The stator of a ten-pole servo motor, 90 mm outside, 48 mm bore and 72 mm long, is built from twelve separately wound teeth, and this is the sheet that they are stacked from. Each tooth carries 70 turns of 0.71 mm wire and about 0.68 mWb, at up to 500 Hz, and has to lock to its neighbours at 30° pitch. On the tooth's axis, measured from the motor's centre, it receives a 1.35 mm peg at 39.6 mm, a 1.65 mm peg at 42.1 mm and a 3 mm pin centred at 45.3 mm. A motor takes 12 stacks, which makes 144,000 stacks a year.

In 0.5 mm sheet, 144,000 stacks take about 20.7 million pieces a year, and only a progressive die makes sense. It is fed with M400-50A strip whose varnish later bonds the stack. Thinner sheet would lose less at 500 Hz, but needs more strokes for the same stack.

The tooth is 8 mm wide: 0.68 mWb over 8 × 72 mm is 1.2 T, which leaves room for the coil's own field. At the joints the yoke is 4.6 mm deep and carries half the flux, at 1.0 T.

One flank has a tongue 1.1 mm high and the other a matching groove, so one shape closes the whole ring. Both peg holes, 1.5 and 1.8 mm, and the notch for the pin lie on the tooth's axis, where the flux parts to either side, so they cost little. The shoe spans 22° and leaves about 3.3 mm between neighbours; that is narrow for a needle, but each tooth is wound before it meets the next.

The part in CadQuery (millimetres):

```python
"""Tooth lamination."""

import math
import cadquery as cq

TEETH, STATOR_D, STATOR_BORE = 12, 90, 48
SHEET = 0.5
TOOTH_PITCH = 360 / TEETH
TOOTH_W, SHOE_X, YOKE_X, SHOE_ANGLE = 8, 25.9, 39, 11
SHOE_TIP = (25, 4.9)
TONGUE_R, TONGUE_W, TONGUE_H = 42.7, 2.8, 1.1
ROUND_KEY_D = 3
ROUND_KEY_R = 45.3
CAP_PEG_X, CAP_PEG_D, RING_PEG_R, RING_PEG_D = 39.6, 1.5, 42.1, 1.8


def polar(r, angle):
    return r * math.cos(math.radians(angle)), r * math.sin(math.radians(angle))


def turned(point, angle):
    x, y = point
    c, s = polar(1, angle)
    return x * c - y * s, x * s + y * c


half = TOOTH_PITCH / 2
side = [
    (YOKE_X / math.cos(math.radians(half)), 0),
    (TONGUE_R - TONGUE_W / 2, 0),
    (TONGUE_R, TONGUE_H),
    (TONGUE_R + TONGUE_W / 2, 0),
    (STATOR_D / 2, 0),
]
tongue, groove = ([turned(p, turn) for p in side] for turn in (half, -half))
flank = [polar(STATOR_BORE / 2, SHOE_ANGLE), SHOE_TIP, (SHOE_X, TOOTH_W / 2), (YOKE_X, TOOTH_W / 2)]
upper = flank + tongue
lower = [(x, -y) for x, y in flank] + groove

lamination = (
    cq.Workplane("XY")
    .moveTo(*upper[0])
    .polyline(upper[1:], includeCurrent=True)
    .threePointArc((STATOR_D / 2, 0), lower[-1])
    .polyline(lower[-2::-1], includeCurrent=True)
    .threePointArc((STATOR_BORE / 2, 0), upper[0])
    .close()
    .extrude(SHEET)
)

for x, d in ((ROUND_KEY_R, ROUND_KEY_D), (CAP_PEG_X, CAP_PEG_D), (RING_PEG_R, RING_PEG_D)):
    lamination = lamination.cut(cq.Workplane("XY").center(x, 0).circle(d / 2).extrude(SHEET))

result = lamination
```
